A die stamps brass terminals at 180 strokes a minute. Its sprung plate clamps the strip and places the tools.

Datum: die centre, clamping face; y against the feed.
- 20 a year; oiled strip, 20 x 0.5 mm. It comes in over a support 2.5 mm above the die, at y 170 to 173.
- Spring force 3.5 kN, through a backing plate at z 18. Eight M8 screws hold this plate: (±37, ±54), (±58, 47), (±58, -56).
- Strip guides, notched to suit: to x ±22, 5 mm above the die; 7 mm screw heads reach 9 mm at x ±17, 4 mm at (±38, 65).
- Two replaceable inserts, 28 mm wide: y 88 to 122, -45 to 74.
- Four guide pins, 16.12 mm: x ±49, y 120 and -100.
- Two bending punches, 5.4 x 6 mm: x 3.5, y -56 and -80. Barrels 3 mm high leave toward -y. Under each punch the die has raised cheeks, 5.4 x 7 mm and 1.8 mm high.
- These all have 4 mm high shoulders behind.
- Two sprung pilots, 1.48 mm: x 8.5, y -104 and -144.
- Six M8 hanger bolts: x ±37, y 0 and ±142.

The plate must reach the strip between guides that stand higher than the strip does. I mill a channel 46 mm wide and 7 mm deep, and leave pads at full height that pass through the guides' notches. On 0.5 mm strip the channel clears the guides by 2.5 mm. Holes 10 and 5 mm deep clear the screw heads by 1.5 mm. A groove 4 mm deep lets the bent barrels through, and clears the die's cheeks by 2.7 mm above but only 0.1 mm at the side, x 6.2 to 6.3, so I line up the wire-cutting on this groove.

D2 hardens in air, which suits a plate with thick and thin places, and 54 HRC resists wear from the strip. The channel's roots have a 0.5 mm radius against cracking in the quench. 

The insert windows, pin bores, pilot bores and punch openings are wire-cut in one holding after hardening, so distortion does not shift them. The pin bores are 16.1 mm, a 0.02 mm press fit. The bending punches get 0.015 mm a side. Recesses 4 mm deep take the shoulders under the backing plate.

CAD program (FreeCAD, mm):

```python
"""Stripper."""

import FreeCAD as App
import Part
from FreeCAD import Vector


def pairs(x, *ys):
    """Places on both sides of the strip."""
    return [(side * x, y) for y in ys for side in (-1, 1)]


PITCH_OF = {3: 0.5, 4: 0.7, 5: 0.8, 8: 1.25, 12: 1.75, 20: 1.5}
CORE = {3: 2.5, 4: 3.3, 5: 4.2, 8: 6.8, 12: 10.2, 20: 18.5}
BREAK = 0.3  # on the plates' edges
ROOT_R = 0.5
PLATE_W, PLATE_L = 140, 310
STRIPPER_T = 18
SIDE_Y = 83
SIDE_M = 5
SIDE_DEEP = 8
PINS = pairs(49, 120, -100)
PIN_SEAT = 16.1
PIN_COLLAR_D = 20
PIN_COLLAR_H = 4
FEED = 8
PUNCH_PLAY = 0.015
PUNCH_R = 0.2
CARRIER_X = 8.5
PILOT_HOLE = 1.5
PILOTS = [(CARRIER_X, n * FEED) for n in (13, 5, 0, -3, -13, -18)]
BARREL_X = (0.8, 6.2)
PUNCHES = {  # station, and half the section as (x, half width), from the side of the heel
    "Prebend punch": (-7 * FEED, [(x, 3) for x in BARREL_X]),
    "Bend punch": (-10 * FEED, [(x, 3) for x in BARREL_X]),
}
HEEL_H = 4
HEEL_SEAT = 5
PILOT_GUIDE = 9
PILOT_SEAT = 4.5
INSERT_R = 2
ANVIL_Y = 65
ANVIL_SCREWS = pairs(38, ANVIL_Y)
ANVIL_DOWELS = pairs(31, ANVIL_Y)
GUIDE_SCREW_X = 17
GUIDE_END = 180
SUPPORT_Y = 169
GUIDES = {
    "Entry guide left": (-1, 120, GUIDE_END, -1.5, (138, SUPPORT_Y), (127, 149)),
    "Entry guide right": (1, 120, GUIDE_END, 1.5, (138,), (127, 149, SUPPORT_Y)),
    "Pilot guide left": (-1, 71, 106, -1.5, (89,), (76, 99)),
    "Pilot guide right": (1, 71, 106, 1.5, (89,), (76, 99)),
    "Trim guide left": (-1, -9, 59, -1.5, (46, 4), (14, 36)),
    "Trim guide right": (1, -9, 59, 1.5, (46, 4), (14, 36)),
    "Form guide left": (-1, -122, -9.5, 0.5, (-20, -113), (-46, -100)),
    "Form guide right": (1, -100, -9.5, 6.5, (-20, -92), (-44, -68)),
    "Exit guide left": (-1, -GUIDE_END, -131, 0.5, (-143,), (-136, -150, -SUPPORT_Y)),
    "Exit guide right": (1, -GUIDE_END, -117, 6.5, (-123, -148, -SUPPORT_Y), (-130, -141)),
}
GUIDE_SCREWS = [(g[0] * GUIDE_SCREW_X, y) for g in GUIDES.values() for y in g[4] if abs(y) < PLATE_L / 2]
CHANNEL_X = 23
CHANNEL_DEEP = 7
CHANNEL_R = 1.6
PADS = [
    (-1, 1, 0, 170), (2.5, 4.5, -170, -24),  # ribs
    (-CHANNEL_X, CHANNEL_X, 107, 119), (-CHANNEL_X, CHANNEL_X, 60, 70),  # bridges
    (-8, CHANNEL_X, -116, -101), (-CHANNEL_X, 4.5, -130, -123),
    (-6, 6, 146, 150), (-7, 7, 119, 135), (-1, 11, 93, 107), (-11, 11, 77.5, 82.5),  # piercing and piloting
    (-9, 9, 47.5, 60), (-9, 11, 37.5, 42.5), (-9, 9, 23.5, 32.5), (-9, 11, 6.5, 16.5),  # trimming
    (-9, 11, -2.5, 2.5), (-9, 11, -26.5, -21.5), (-12, 11, -41.5, -30.5),
    (-8, 11, -64, -48), (-8, 11, -88, -72), (2.5, 11, -146.5, -141.5),  # bending and exit
]
WING_GROOVE, WING_DEEP, WING_R = (0.5, 6.3, -160, -44), 4, 2.5
ENTRY_RELIEF, ENTRY_DEEP = (-12, 12, 137, 165), 2  # room for the clamped strip to rise to its support
STRIPPER_INSERTS = {"Piercing stripper insert": (88, 122), "Trimming stripper insert": (-45, 74)}
STRIPPER_INSERT_W = 28
LUG_SEAT = 10
HEAD_RELIEF_D, HEAD_RELIEF, ANVIL_RELIEF = 8, 10, 5
VENT_D = 4.5
VENTS = pairs(44, -129, -76, -14, 41) + pairs(35, -85, 80) + pairs(28, 130) + ANVIL_DOWELS
BOLTS = pairs(37, 142, 0, -142)
STRIPPER_SCREWS = pairs(37, 54, -54) + pairs(58, 47, -56)


def holes(places, d, z0, z1):
    return [Part.makeCylinder(d / 2, z1 - z0, Vector(x, y, z0)) for x, y in places]


def drill_depth(m, thread):
    return thread + round(3 * PITCH_OF[m])


def tapped(mouths, m, thread):
    """Blind threads; a mouth is a point and the way in."""
    tools = []
    for at, way in mouths:
        tools.append(Part.makeCylinder(m / 2, thread, at, way))
        tools.append(Part.makeCylinder(CORE[m] / 2, drill_depth(m, thread), at, way))
    return tools


def side_mouths(width, z, *ys):
    return [(Vector(x, y, z), Vector(-x / abs(x), 0, 0)) for x, y in pairs(width / 2, *ys)]


STRIPPER_MOUTHS = side_mouths(PLATE_W, STRIPPER_T / 2, SIDE_Y, -SIDE_Y)


def edges_at(shape, z):
    """The edges centred at a height; half way up a block, its upright ones."""
    return [e for e in shape.Edges if abs(e.CenterOfMass.z - z) < 0.01]


def patch(x0, x1, y0, y1, height, r=0):
    """A block on z = 0, with its upright edges rounded."""
    block = Part.makeBox(x1 - x0, y1 - y0, height, Vector(x0, y0, 0))
    return block.makeFillet(r, edges_at(block, height / 2)) if r else block


def plate_blank(thickness):
    plate = patch(-PLATE_W / 2, PLATE_W / 2, -PLATE_L / 2, PLATE_L / 2, thickness)
    plate = plate.makeChamfer(BREAK, edges_at(plate, thickness / 2))
    return plate.makeChamfer(BREAK, edges_at(plate, 0) + edges_at(plate, thickness))


def channel():
    end = PLATE_L / 2 + 5
    rooms = patch(-CHANNEL_X, CHANNEL_X, -end, end, CHANNEL_DEEP)
    rooms = rooms.cut([patch(*pad, CHANNEL_DEEP) for pad in PADS]).removeSplitter()
    return [room.makeFillet(CHANNEL_R, edges_at(room, CHANNEL_DEEP / 2)) for room in rooms.Solids]


def recess(room, depth):
    """A room above z = 0, with its roots rounded for the quench."""
    return room.makeFillet(ROOT_R, edges_at(room, depth))


def stripper_blank():
    """What the stripper and its inserts share: channel, pads and pilot bores."""
    plate = plate_blank(STRIPPER_T)
    plate = plate.cut([recess(room, CHANNEL_DEEP) for room in channel()])
    plate = plate.cut(recess(patch(*WING_GROOVE, WING_DEEP, WING_R), WING_DEEP))
    plate = plate.cut(holes(GUIDE_SCREWS, HEAD_RELIEF_D, 0, HEAD_RELIEF))
    plate = plate.cut(holes(PILOTS, PILOT_HOLE, 0, PILOT_GUIDE))
    return plate.cut(holes(PILOTS, PILOT_SEAT, PILOT_GUIDE, STRIPPER_T))


def section(name, grow=0):
    """A bending punch's section through the plate, or an opening larger all round."""
    y, half = PUNCHES[name]
    (x0, h), (x1, _) = half
    return patch(x0 - grow, x1 + grow, y - h - grow, y + h + grow, STRIPPER_T, PUNCH_R + grow)


def heel_at(name):
    y, half = PUNCHES[name]
    return half[0][0], y


def window(name):
    """The opening for an insert."""
    return patch(-STRIPPER_INSERT_W / 2, STRIPPER_INSERT_W / 2, *STRIPPER_INSERTS[name], STRIPPER_T, INSERT_R)


LUGS = [(0, y) for ends in STRIPPER_INSERTS.values() for y in ends]

plate = stripper_blank()
plate = plate.cut([window(name) for name in STRIPPER_INSERTS])
plate = plate.cut(holes(LUGS, LUG_SEAT, STRIPPER_T - HEEL_H, STRIPPER_T))
plate = plate.cut(patch(*ENTRY_RELIEF, ENTRY_DEEP))
plate = plate.cut(holes(ANVIL_SCREWS, HEAD_RELIEF_D, 0, ANVIL_RELIEF))
plate = plate.cut(holes(VENTS, VENT_D, 0, STRIPPER_T))
plate = plate.cut(holes(BOLTS + STRIPPER_SCREWS, 8, 0, STRIPPER_T))
plate = plate.cut(holes(PINS, PIN_SEAT, 0, STRIPPER_T))
plate = plate.cut(holes(PINS, PIN_COLLAR_D + 1, STRIPPER_T - PIN_COLLAR_H, STRIPPER_T))
plate = plate.cut([section(name, PUNCH_PLAY) for name in PUNCHES])
plate = plate.cut(holes(map(heel_at, PUNCHES), HEEL_SEAT, STRIPPER_T - HEEL_H, STRIPPER_T))
plate = plate.cut(tapped(STRIPPER_MOUTHS, SIDE_M, SIDE_DEEP))

result = plate
Part.show(result)
```
